A quadcopter's satellite receiver includes a compass, so it must sit well behind the high-current wiring. This part holds it there. Datum: aircraft centre, x left, y aft, z up from the frame plate's top, in mm.

- The foot stands on the plate, which is 40 wide and ends at y 94. M3 bolts are at (±14.5, 84.5). Deck pillars reach back to y 79.
- The receiver is a level 22 mm square board centred at y 173, with its underside at z 38. An 18 mm square shield hangs 2.5 below it. It is bonded on and must be removable.
- Its lead comes from the front at plate level and needs protection on the way up.
- A right-angle SMA jack stands upright at (0, 88). It has an 8 mm hexagon flange with 8 mm of jack below the flange's upper face, and a 6.35 mm threaded barrel. Its cable leaves forward, and the jack mustn't turn.

Rear propellers sweep beyond x ±41. Landing shock is about 5 N at the receiver. 6,000 a year.

One moulding in glass-filled nylon can be foot, mast, tray and jack mount together, and 6,000 a year pays for its mould. The mast is a channel open below, rising at 24°. Every hollow opens straight down or up, so the mould needs no slide. The parting follows the underside, and faces where the halves shut on each other have 3° of draft.

The channel is 24 mm wide with walls of about 2 mm. Two ribs inside run along it, and the receiver's lead lies between them.

The tray is 25 x 25.5 mm, with a 19.5 mm square pocket for the shield. Two notches in its front edge let a blade lift the bonded receiver. The board's edge lies 1.75 mm behind the tray's, so notches 1.5 mm long would end 0.25 mm short of it and the blade couldn't get under. They run 3.5 mm in, which takes them under the board's edge and into the pocket.

At the foot, a 14 mm boss takes the jack from below. An 8.5 mm hexagonal seat stops the flange from turning, a 2.5 mm roof with a 6.5 mm hole takes the clamping, and a slot in front lets the cable out.

The part in CadQuery (millimetres):

```python
"""Mast. Stands on z = 0, the lower plate's upper face. It is a channel, open below."""

import math
import cadquery as cq

BRACE_T = 6
M3_HOLE = 3.2
WALL = 2
RIB_T = 1.2
ROOT_R = 0.8
DRAFT = 1
SHUT_DRAFT = 3
PLAY = 0.5  # across a moulded seat or window
LEG_L = 27
FOOT_H = 9
BRACE_Z = FOOT_H + LEG_L
ARM_Z = BRACE_Z + BRACE_T
BODY_REAR = 94
MAST_ANGLE, MAST_W, MAST_T, MAST_CROWN, MAST_RIM, MAST_RIB = 24, 24, 8, 8, 2.4, 0.6
MAST_ROOT_Y = 90.5  # where its middle line meets the lower plate
MAST_SKIRT = 1.8  # its flanks end so far under the middle line
KEEL_X, KEEL_DEPTH, KEEL_END = 7, 5, 158  # two ribs under it, with the receiver's lead between them
MAST_WAY_W, MAST_WAY_END = 12, 168  # the lead's way in through the foot and up into the tray
MAST_FOOT_W, MAST_FOOT_FROM, MAST_FOOT_H, MAST_FOOT_CORNER = 40, 79.5, 5, 3
MAST_BOLT_X, MAST_BOLT_Y, MAST_BOLT_BOSS = 14.5, 84.5, 7.5
TRAY_Y, TRAY_W, TRAY_L, TRAY_TOP, TRAY_H = 173, 25, 25.5, 80, 7
NOTCH_X, NOTCH_W, NOTCH_L, NOTCH_H = 8, 3.5, 3.5, 2  # to lift the receiver: they run under its edge into the pocket
GPS_CAN_W = 18
AERIAL_Y = 88
SMA_HOLE = 6.5
SMA_FLATS = 8
SMA_NUT_H = 2
SMA_FERRULE_D = 3
BOSS_D, BOSS_SEAT, BOSS_ROOF = 14, 8.5, 2.5  # the jack's flange bears under the roof


def turned(x, y, angle):
    c, s = math.cos(math.radians(angle)), math.sin(math.radians(angle))
    return x * c - y * s, x * s + y * c


def both(x, y):
    return [(-x, y), (x, y)]


def outline(corners):
    """A face through corners (x, y, radius)."""
    sketch = cq.Sketch().polygon([c[:2] for c in corners + corners[:1]])
    for x, y, radius in corners:
        if radius:
            sketch = sketch.vertices(cq.selectors.NearestToPointSelector((x, y, 0))).fillet(radius).reset()
    return sketch


def rounded(width, length, radius):
    """A rectangle with rounded corners."""
    return cq.Sketch().rect(width, length).vertices().fillet(radius).reset()


MAST_BOLTS = both(MAST_BOLT_X, MAST_BOLT_Y)
MAST_AXIS = cq.Plane((0, MAST_ROOT_Y, 0), (-1, 0, 0), (0, *turned(1, 0, MAST_ANGLE)))
TRAY_Z = TRAY_TOP - ARM_Z
MAST_KNEES = [(MAST_ROOT_Y + (MAST_SKIRT + z * math.cos(math.radians(MAST_ANGLE))) / math.sin(math.radians(MAST_ANGLE)), z) for z in (0, TRAY_Z - TRAY_H)]
FOOT_Y = (MAST_FOOT_FROM + BODY_REAR) / 2


def lean(height, angle=DRAFT):
    return height * math.tan(math.radians(angle))


def mirrored(side):
    """A closed row of corners from those on one side of x = 0."""
    return side + [(-x, *rest) for x, *rest in side[::-1]]


def under_mast(reach=100):
    """All that lies below the mast's underside."""
    (y0, z0), (y1, z1) = MAST_KNEES
    return (
        cq.Workplane("YZ")
        .polyline([(y0 - reach, -reach), (y1 + reach, -reach), (y1 + reach, z1), (y1, z1), (y0, z0), (y0 - reach, z0)])
        .close()
        .extrude(reach, both=True)
    )


def mast_body():
    """The mast as seen from above, before it is cored."""
    ridge = MAST_T / 2 + MAST_RIB
    section = outline(mirrored([(MAST_W / 2 + lean(MAST_T, SHUT_DRAFT), -MAST_T, 0), (MAST_W / 2, MAST_RIM / 2, 1), (MAST_CROWN / 2, MAST_T / 2, 0), (MAST_CROWN / 2 - 0.2, ridge, 0)]))
    beam = (
        cq.Workplane(MAST_AXIS)
        .workplane(offset=-2 * MAST_T)
        .placeSketch(section)
        .extrude(math.hypot(TRAY_Y - MAST_ROOT_Y, TRAY_Z) + 2 * MAST_T)
    )
    above = cq.Workplane("XY", origin=(0, TRAY_Y, TRAY_Z - 1)).rect(100, 100).extrude(100)
    tray = (
        cq.Workplane("XY", origin=(0, TRAY_Y, TRAY_Z))
        .placeSketch(rounded(TRAY_W, TRAY_L, 2))
        .extrude(-2 * TRAY_H, taper=-DRAFT)
    )
    foot = (
        cq.Workplane("XY", origin=(0, FOOT_Y, 0))
        .placeSketch(rounded(MAST_FOOT_W, BODY_REAR - MAST_FOOT_FROM, MAST_FOOT_CORNER))
        .extrude(MAST_FOOT_H, taper=SHUT_DRAFT)
    )
    # boss for the aerial's jack
    boss_h = BOSS_SEAT + BOSS_ROOF
    boss = cq.Workplane(obj=cq.Solid.makeCone(BOSS_D / 2, BOSS_D / 2 - lean(boss_h, SHUT_DRAFT), boss_h, cq.Vector(0, AERIAL_Y, 0)))
    # pocket for the receiver's shield
    pocket = (
        cq.Workplane("XY", origin=(0, TRAY_Y, TRAY_Z))
        .placeSketch(rounded(GPS_CAN_W + 3 * PLAY, GPS_CAN_W + 3 * PLAY, 1))
        .extrude(WALL - TRAY_H, taper=SHUT_DRAFT)
    )
    notches = (
        cq.Workplane("XY", origin=(0, TRAY_Y - TRAY_L / 2, TRAY_Z))
        .pushPoints(both(NOTCH_X, 0))
        .rect(NOTCH_W, 2 * NOTCH_L)
        .extrude(-NOTCH_H)
    )
    return beam.cut(above).union(tray).union(foot).union(boss).cut(under_mast()).cut(pocket).cut(notches)


body, inner, roof = mast_body(), MAST_W / 2 - WALL, MAST_T / 2 + MAST_RIB - WALL
length = math.hypot(TRAY_Y - MAST_ROOT_Y, TRAY_Z)
channel = outline(mirrored([(inner + lean(MAST_T, SHUT_DRAFT), -MAST_T, 0), (inner, MAST_RIM / 2 - 1.4, ROOT_R), (MAST_CROWN / 2 - 2, roof, 2)]))
room = (
    cq.Workplane(MAST_AXIS)
    .placeSketch(channel)
    .extrude(length)
    .cut(cq.Workplane("XZ", origin=(0, MAST_WAY_END, 0)).rect(200, 200).extrude(-length))
)

# in the foot, round the bolts' bosses
room_h = MAST_FOOT_H - WALL + 1
bosses = (
    cq.Workplane("XY", origin=(0, 0, -1))
    .pushPoints([(x + math.copysign(WALL, x), y - WALL) for x, y in MAST_BOLTS])
    .rect(MAST_BOLT_BOSS + 2 * WALL, MAST_BOLT_BOSS + 2 * WALL)
    .extrude(room_h)
    .edges("|Z")
    .fillet(MAST_BOLT_BOSS / 2)
)
way = (
    cq.Workplane("XY", origin=(0, FOOT_Y, -1))
    .rect(MAST_WAY_W, BODY_REAR - MAST_FOOT_FROM + 2 * WALL)
    .extrude(room_h)
)
foot_room = (
    cq.Workplane("XY", origin=(0, FOOT_Y, -1))
    .placeSketch(rounded(MAST_FOOT_W - 2 * WALL, BODY_REAR - MAST_FOOT_FROM - 2 * WALL, MAST_FOOT_CORNER - WALL))
    .extrude(room_h)
    .cut(bosses)
    .union(way)
)
room = room.union(foot_room)

keel = (
    cq.Sketch()
    .push(both(KEEL_X, (1.5 - KEEL_DEPTH) / 2))
    .trapezoid(RIB_T + 2 * lean(KEEL_DEPTH + 1.5), KEEL_DEPTH + 1.5, 90 - DRAFT, angle=180)
    .reset()
)
keels = (
    cq.Workplane(MAST_AXIS)
    .workplane(offset=MAST_T)
    .placeSketch(keel)
    .extrude(length)
    .intersect(
        cq.Workplane("YZ")
        .polyline([(BODY_REAR + 1, 0), (KEEL_END - 15, 0), (KEEL_END, TRAY_Z), (BODY_REAR + 1, TRAY_Z)])
        .close()
        .extrude(MAST_W, both=True)
    )
)

# the jack comes from below, and its flange can't turn
seat = (
    cq.Workplane(cq.Plane((0, AERIAL_Y, 0), (0, 1, 0), (0, 0, 1)))
    .polygon(6, (SMA_FLATS + PLAY) / math.cos(math.radians(30)))
    .extrude(BOSS_SEAT, taper=DRAFT)
)
# way for its ferrule
ferrule_way = (
    cq.Workplane("XY", origin=(0, MAST_FOOT_FROM, 0))
    .rect(SMA_FERRULE_D + 2 * PLAY, 2 * (AERIAL_Y - MAST_FOOT_FROM))
    .extrude(BOSS_SEAT - SMA_NUT_H, taper=DRAFT)
)
jack_hole = cq.Workplane("XY").center(0, AERIAL_Y).circle(SMA_HOLE / 2).extrude(TRAY_Z, both=True)
bolt_holes = cq.Workplane("XY").pushPoints(MAST_BOLTS).circle(M3_HOLE / 2 + 0.1).extrude(TRAY_Z, both=True)

result = body.cut(room).union(keels).cut(seat).cut(ferrule_way).cut(jack_hole).cut(bolt_holes)
```
